A toy's round shoulder guard is split across its axis, and this is the half next to the body. Datum: the axis, and the joint with the outer half.

The body-side hub has a shoulder 13 mm inboard of the joint and an 11 mm journal from there outward. A 13.6 mm spring inside the guard presses this half on that shoulder with 24 N, and the arm turns there by hand. A pull on the arm can reach 70 N.

The outer half brings two 5.5 mm posts, 12.5 mm from the axis and 15° above horizontal, front and rear. They reach 1 mm past the joint. Six lenses stand astride the joint at 40° steps, from 10° below horizontal over the top. They are 10 × 7 mm, with 11.6 × 8.8 mm flanges seated 17.3 mm out, and are lit from the middle. The arm enters from below: 24 mm wide, 9.3 mm to each side of the joint, with 4.35 mm holes 6.3 mm fore and aft, 13.5 mm below the axis. 200,000 a year.

The half guard does four jobs: bearing, lens holder, arm socket and cover. One ABS moulding with a 1.6 mm wall, drawn along the axis, does them all without slides.

Its flat inner face rubs on the hub's shoulder, round an 11.25 mm hole that turns on the journal. The body is a barrel of 21 mm radius and 13 mm depth, so the face meets the shoulder exactly.

Half windows with 0.1 mm to spare all round take the lenses. A curved rib just inside 17.3 mm backs their flanges, and closing the joint traps them without glue. The rib is notched 7.2 mm wide behind each lens to let the light through.

Two 4 mm pegs enter the arm's holes, and jaws 24.3 mm apart steady it fore and aft. Screw towers of 8.2 mm take the outer half's posts in 1 mm recesses. The screw heads go in from the body side, where they are hidden.

The model, in build123d:

```python
"""Pod inner."""

import math
from build123d import *

THIN = 1.6
DRAFT = 1
FINE = 0.6
SCREW_CLEAR = 2.9
HEAD_BORE = 5.6
POST, TOWER, NEST, SEAT = 5.5, 8.2, 1, 2.8  # a post nests in its tower; the screw's head bears SEAT behind the joint
RUN = 0.25
POD_R, POD_HALF, POD_FLATS = 21, 13, (12, 8)
LENS_ANGLES, LENS_SIZE, LENS_R = range(-10, 191, 40), (10, 7), 17.3
LIGHT_WAY = (7.2, 2.5)
POD_SCREW_R, POD_SCREW_ANGLES = 12.5, (165, 15)  # between the lenses' rays
ARM_PEGS, ARM_PEG = [(-6.3, -13.5), (6.3, -13.5)], 4
JOURNAL_D = 11
UPPER_ARM = [(-46, 4, 9, 6.5, 0.5), (-42, 9.5, 11.5, 8.8, 0.55), (-36, 12, 12, 9.3, 0.55), (-20, 12, 12, 9.3, 0.55), (-9.5, 12, 12, 9.3, 0.55)]


def polar(r, angle, at=(0, 0)):
    return (at[0] + r * math.cos(math.radians(angle)), at[1] + r * math.sin(math.radians(angle)))


POD_SCREWS = [polar(POD_SCREW_R, angle) for angle in POD_SCREW_ANGLES]
SIDE = Plane.YZ
UPRIGHT = Plane((0, 0, 0), (0, 0, 1), (1, 0, 0))


def outline(plane, *polygons, radius=0):
    with BuildSketch(plane) as sketch:
        for points in polygons:
            Polygon(*points, align=None)
        if radius:
            fillet(sketch.vertices(), radius)
    return sketch.sketch


def oblong(plane, places, width, height, radius=0):
    with BuildSketch(plane) as sketch:
        with Locations(*places):
            RectangleRounded(width, height, radius) if radius else Rectangle(width, height)
    return sketch.sketch


def pins(plane, places, d, start, end, draft=DRAFT):
    """Round posts or holes square to a plane: d across at start, and wider toward end by the draft."""
    far = d / 2 + abs(end - start) * math.tan(math.radians(draft))
    seats = [Plane(plane.from_local_coords((*at, start)), plane.x_dir, plane.z_dir * math.copysign(1, end - start)) for at in places]
    return [Solid.make_cone(d / 2, far, abs(end - start), seat) if draft else Solid.make_cylinder(d / 2, abs(end - start), seat) for seat in seats]


def clipped(solids, *bodies):
    """What lies of the solids inside the bodies."""
    with BuildPart() as clip:
        add(solids)
        add(bodies[0].fuse(*bodies[1:]) if bodies[1:] else bodies[0], mode=Mode.INTERSECT)
    return clip.part


def section(row, tilt, lean):
    """Half an outline across X, standing just below z = 0. It leans in from the seam for draft, and an end section tilts for the same reason."""
    x, behind, ahead, high, full_behind, full_ahead = row
    middle, half, foot = (ahead - behind) / 2, (ahead + behind) / 2, -0.1
    lean = min(lean * high, half / 3)
    quarters = [[(way * half, foot), (way * (half - lean * (0.05 + 0.7 * full) - half * max(0.25 - full, 0)), high * max(0.05 + 0.7 * full, 0.225)), (way * (half - lean) * (0.3 + 0.7 * full), high)] for way, full in ((1, full_ahead), (-1, full_behind))]
    poles = [Vector(x + tilt * z, middle + y, z) for y, z in quarters[0] + [(0, high)] + quarters[1][::-1]]
    return Wire([Edge.make_bspline(poles, [0, 0, 0, 0, 1, 2, 3, 4, 4, 4, 4], 3), Edge.make_line(poles[-1], poles[0])])


def even(rows, count):
    """Rows at even steps, on curves that pass through the given ones and never overshoot them."""
    steps = [math.hypot(b[0] - a[0], max(abs(v - u) for u, v in zip(a[1:4], b[1:4]))) for a, b in zip(rows, rows[1:])]
    rates = [[(v - u) / h for u, v in zip(a, b)] for a, b, h in zip(rows, rows[1:], steps)]
    slopes = [rates[0], *([2 * p * q / (p + q) if p * q > 0 else 0 for p, q in zip(a, b)] for a, b in zip(rates, rates[1:])), rates[-1]]
    out = []
    for i in range(count):
        s, k = i * sum(steps) / (count - 1), 0
        while k < len(steps) - 1 and s > steps[k]:
            s, k = s - steps[k], k + 1
        t, h = s / steps[k], steps[k]
        out.append([(1 + 2 * t) * (1 - t) ** 2 * a + t * (1 - t) ** 2 * h * p + t * t * (3 - 2 * t) * b + t * t * (t - 1) * h * q for a, b, p, q in zip(rows[k], rows[k + 1], slopes[k], slopes[k + 1])])
    return out


def row_at(rows, x):
    """The row at x, straight between its neighbours."""
    x = min(max(x, rows[0][0]), rows[-1][0])
    a, b = next((a, b) for a, b in zip(rows, rows[1:]) if x <= b[0])
    return [u + (v - u) * (x - a[0]) / (b[0] - a[0]) for u, v in zip(a, b)]


def inset(rows, wall, shut):
    """The rows of a surface that lies a wall further in (further out, if negative). It runs past an end that isn't shut."""
    first, last = (rows[k][0] + way * (wall if shut[k] else -abs(wall) / 2 - 0.2) for k, way in ((0, 1), (-1, -1)))
    ball = [polar(wall, angle) for angle in range(0, 181, 10)]
    out = []
    for row in rows:
        x = first + (row[0] - rows[0][0]) * (last - first) / (rows[-1][0] - rows[0][0])
        near = [(row_at(rows, x + dx), dy) for dx, dy in ball if wall > 0 or not (shut[0] and x + dx < rows[0][0] - 1e-6 or shut[1] and x + dx > rows[-1][0] + 1e-6)]
        out.append([x, *((min if wall > 0 else max)(r[i] - dy for r, dy in near) for i in (1, 2, 3)), *row_at(rows, x)[4:]])
    return out


def hull(rows, plane, wall=0, shut=(True, True), count=16, ruled=False):
    """Half of a smooth body, lofted along the plane's x through rows (x, behind, ahead, high, fullness behind, fullness ahead) and standing on the plane."""
    rows = [(*row, row[4])[:6] for row in rows]
    if wall:
        rows = inset(even(rows, 60), wall, shut)
    if not ruled:
        rows = even(rows, count)
    draft, wires = math.tan(math.radians(1.5 * DRAFT)), []
    for k, row in enumerate(rows):
        a, b = rows[max(k - 1, 0)], rows[min(k + 1, len(rows) - 1)]
        steep = 1 if ruled else min(math.hypot(1, max(abs(b[1] - a[1]), abs(b[2] - a[2])) / (b[0] - a[0])), 2)
        place = (row[0] - rows[0][0]) / (rows[-1][0] - rows[0][0])
        wires.append(plane * section(row, draft * (shut[0] * (1 - place) - shut[1] * place), draft * steep))
    return Solid.make_loft(wires, ruled).split(plane, Keep.TOP)


def screw_towers(plane, places, reach, *bodies):
    """The towers that the posts nest in."""
    return clipped(pins(plane, places, TOWER, 0, reach, 0.7), *bodies)


def screw_wells(plane, places):
    """The well that a screw's head goes down."""
    return pins(plane, places, HEAD_BORE, SEAT, 45, FINE)


def screw_ways(plane, places):
    """Nest, clearance hole and well of a tower."""
    return pins(plane, places, POST + 0.15, NEST, -1, 3) + pins(plane, places, SCREW_CLEAR, NEST, SEAT, 0) + screw_wells(plane, places)


def pod_body(flat, wall=0):
    """Half of the shoulder pod: a barrel that ends in a flat of that radius."""
    r, half = POD_R - wall, POD_HALF - wall
    with BuildPart() as pod:
        with BuildSketch(Plane.XY):
            with BuildLine():
                Bezier((0, r), (0.6 * half, r - 0.3), (half, (r + flat) / 2 + 1.5 - wall / 4), (half, flat))
                Polyline((half, flat), (half, 0), (0, 0), (0, r))
            make_face()
        revolve(axis=Axis.X)
    return pod.part


def pod_openings():
    """Half windows for the small lenses, and the upper arm's way in."""
    with BuildPart() as openings:
        for angle in LENS_ANGLES:
            window = Plane((0, *polar(LENS_R + 0.5, angle)), (0, *polar(1, angle + 90)), (0, *polar(1, angle)))
            with BuildSketch(window):
                SlotOverall(LENS_SIZE[0] + 0.2, LENS_SIZE[1] + 0.2)
            extrude(amount=6)
        add(hull([(z, *(size + 0.15 for size in UPPER_ARM[-1][1:4]), UPPER_ARM[-1][4]) for z in (-26, -9)], UPRIGHT, shut=(False, False), ruled=True))
    return openings.part


def pod_half(flat):
    """What both halves share: the wall, the rib that backs the lenses' flanges and lets the light through to each, and the pegs and jaws that hold the arm."""
    with BuildPart() as rib:
        add(pins(SIDE, [(0, 0)], 2 * LENS_R - 0.3, 0.3, POD_HALF, FINE))
        add(pins(SIDE, [(0, 0)], 2 * LENS_R - 2.5, 0, POD_HALF, -FINE), mode=Mode.SUBTRACT)
        extrude(oblong(SIDE, [(0, -25)], 50, 34.8), amount=POD_HALF, taper=DRAFT, mode=Mode.SUBTRACT)
        extrude(keyways(SIDE, LENS_ANGLES, LENS_R - 3, LENS_R + 1, LIGHT_WAY[0]), amount=LIGHT_WAY[1], taper=DRAFT, mode=Mode.SUBTRACT)
    with BuildPart() as half:
        add(pod_body(flat))
        add(pod_body(flat, THIN), mode=Mode.SUBTRACT)
        add(pod_openings(), mode=Mode.SUBTRACT)
        jaws = extrude(oblong(SIDE.offset(POD_HALF), [(s * (UPPER_ARM[-1][1] + 0.95), ARM_PEGS[0][1] - 0.8) for s in (1, -1)], 1.6, 11), amount=0.3 - POD_HALF, taper=FINE, mode=Mode.PRIVATE)
        stays = extrude(oblong(SIDE.offset(POD_HALF), [(s * (UPPER_ARM[-1][1] + 4), ARM_PEGS[0][1] + 3.3) for s in (1, -1)], 6.6, 1.7), amount=0.4 - POD_HALF, taper=FINE, mode=Mode.PRIVATE)
        add(clipped([rib.part, jaws, stays, *pins(SIDE, ARM_PEGS, ARM_PEG, 6.2, POD_HALF)], pod_body(flat, THIN / 2)))
    return half.part


def keyways(plane, angles, root, tip, width):
    """Oblongs that lie along rays from the origin."""
    return outline(plane, *[[polar(side * width / 2, angle + 90, polar(r, angle)) for r, side in ((root, -1), (tip, -1), (tip, 1), (root, 1))] for angle in angles])


flat = POD_FLATS[0]
with BuildPart() as pod:
    add(pod_half(flat))
    add(screw_towers(SIDE, POD_SCREWS, POD_HALF, pod_body(flat, THIN / 2)))
    add(screw_ways(SIDE, POD_SCREWS) + pins(SIDE, [(0, 0)], JOURNAL_D + RUN, 0, POD_HALF, 0), mode=Mode.SUBTRACT)

result = pod.part
```
